Two battery sockets must be held in the open back of a drone's battery box, under the hub. One panel per aircraft, 150 a year.

Measure down from the hub's underside and sideways from the middle. The socket axes lie 40 mm down, 51.5 to each side, pointing backwards. Each socket body is 46 wide and 22 high, with a flange on the panel's forward face and two M3 screws 28 mm either side of its axis. The sockets arrive already wired to the hub, by leads from their forward ends. The hub offers three M4 nuts in a row, at the middle and at 51.5 to each side, 13 mm forward of the panel's rear face. The packs slide past with their tops 58 mm down. Someone pushes or pulls one plug at a time with about 100 N. Damp air.

The sockets need an upright face and the nuts a level one, so the panel is an angle: one laser-cut blank of 2 mm 5052-H32 with one bend, anodised. This alloy takes a 2 mm inside radius without cracking.

Each socket sits in a notch 46.8 mm wide and 20.4 mm deep that is open at the bottom. A wired socket slips in from below, and its two M3 screws close the joint. A closed hole would take it too, pushed in from the front, but the open notch saves a rim under the socket: the panel ends 49 mm down, 9 above the packs.

The panel is 170 mm wide, which leaves 5.5 mm outside the outer screws' axes. Its 22 mm flange takes the three M4 screws.

A 100 N push puts 50 N on each of a socket's screws. The weakest place in the upright face is the strip outside a notch, 10.1 mm wide. At the notch's top, 11.4 mm above the screw, it sees 50 x 11.4 / (10.1 x 2² / 6) = 85 MPa, about half the yield.

The flange is weaker still. The M4 screw above a socket takes nearly all of the 100 N, on a lever of 39 mm. Over the screws' pitch, less the hole, that is 100 x 39 / (47 x 2² / 6) = 124 MPa, about three quarters of the sheet's least yield of 160. Close to the screw's head the stress is higher, and the sheet may yield there a little. It won't fold: the 29 mm that the head surely grips bear 160 x 29 x 2² / 4 = 4,640 N mm when fully yielded, against 3,900.

The part in build123d (millimetres):

```python
"""Socket panel. Upside down: z = 0 lies on the hub's underside, x = 0 in the box's open back."""

from build123d import *

CLEAR = {3: 3.4, 4: 4.5}
PANEL_T, PANEL_BEND, PANEL_HALF, PANEL_FLANGE, PANEL_SCREW_X = 2, 2, 85, 22, 13  # carries the packs' sockets in the box's open back
PACK_SOCKET_Y = 51.5
PACK_SOCKET_DROP = 40
PACK_SOCKET = (46, 22)
PACK_SOCKET_SCREW = 28
PANEL_H = PACK_SOCKET_DROP + PACK_SOCKET[1] / 2 - 2
PANEL_SCREWS = [(PANEL_SCREW_X, k * PACK_SOCKET_Y) for k in (-1, 0, 1)]
UP = (Align.CENTER, Align.CENTER, Align.MIN)


def panel_cuts():
    """Two notches and their screws' holes, from the sockets' axes."""
    with BuildSketch() as cuts:
        with Locations((PACK_SOCKET_Y, 0), (-PACK_SOCKET_Y, 0)):
            RectangleRounded(PACK_SOCKET[0] + 0.8, PACK_SOCKET[1] + 0.8, 1)
            with Locations((PACK_SOCKET_SCREW, 0), (-PACK_SOCKET_SCREW, 0)):
                Circle(CLEAR[3] / 2)
    return cuts.sketch


with BuildPart() as panel:
    with BuildSketch(Plane.XZ) as section:
        Polygon((0, 0), (PANEL_FLANGE, 0), (PANEL_FLANGE, PANEL_T), (PANEL_T, PANEL_T), (PANEL_T, PANEL_H), (0, PANEL_H), align=None)
        fillet(section.vertices().sort_by_distance((PANEL_T, PANEL_T))[0], PANEL_BEND)
        fillet(section.vertices().sort_by_distance((0, 0))[0], PANEL_BEND + PANEL_T)
    extrude(amount=PANEL_HALF, both=True)
    with BuildSketch(Plane.YZ):
        with Locations((0, PACK_SOCKET_DROP)):
            add(panel_cuts())
    extrude(amount=PANEL_T, mode=Mode.SUBTRACT)
    with Locations(*PANEL_SCREWS):
        Cylinder(CLEAR[4] / 2, PANEL_T, align=UP, mode=Mode.SUBTRACT)

result = panel.part
```
